Four straight rails join the two ends of a wafer rotor and guide a plastic cassette that slides in along them; that makes 800 a year. The rear disc is 6 mm thick with 7 mm through holes. The front ring's rear face is 142 mm ahead of the disc's front face and has 7 mm holes, 3 deep. The cassette's walls pass 5 mm from the hole centres. The rotor turns at 2,520 rpm. The lower pair lies 65 mm from the axis and takes 170 N each from the cassette; the upper pair lies at 75 mm. Deionised water and hot nitrogen surround the rails, which must not scratch the cassette or trap water. The joints are permanent.

The cassette's walls call for a 10 mm round rail, which touches them along a line and sheds water. Both ends are turned down to 6.9 mm pins for the 7 mm holes. The shoulders between them are 142 mm apart, so they set the rotor's length and keep its ends parallel while it is welded.

The rear pin is 6 mm long, through the disc. The front one is 2.5 mm and stops short of the bottom of its hole.

At speed the rail's own 0.089 kg matters more than the cassette. A lower rail pulls 0.089 × 0.065 × 264² = 403 N, plus 170 N. Taken as a beam resting on its ends, that is 573 × 142 / 8 / 98 = 104 MPa.

I use bright 316L bar, which welds well and needs no turning on its 10 mm body. The edges have 0.5 mm chamfers, and the welded rotor is electropolished.

The model, in CadQuery:

```python
"""Rotor rail; origin on the rear disc's rear face, z toward the front ring."""

import cadquery as cq

ROTOR_T = 6
CASSETTE_L, CASSETTE_IN_RING, STOP_T = 143, 5, 4  # the cassette's length, how far it lies in the front ring, and the thickness of the plate on the rear disc that stops it
RAIL_L = CASSETTE_L + STOP_T - CASSETTE_IN_RING
RAIL_D = 10
RAIL_PIN, RAIL_PIN_L = 7, 2.5  # the rails' ends are turned down and located in ring and disc

d = RAIL_D
pin = RAIL_PIN

boss = (
    cq.Workplane("XY", origin=(0, 0, ROTOR_T))
    .circle(d / 2)
    .extrude(RAIL_L)
    .edges("%CIRCLE")
    .chamfer(0.5)
)

rail = (
    cq.Workplane("XY")
    .circle(pin / 2 - 0.05)
    .extrude(ROTOR_T + RAIL_L + RAIL_PIN_L)
    .edges("%CIRCLE")
    .chamfer(0.5)
    .union(boss)
)

result = rail
```
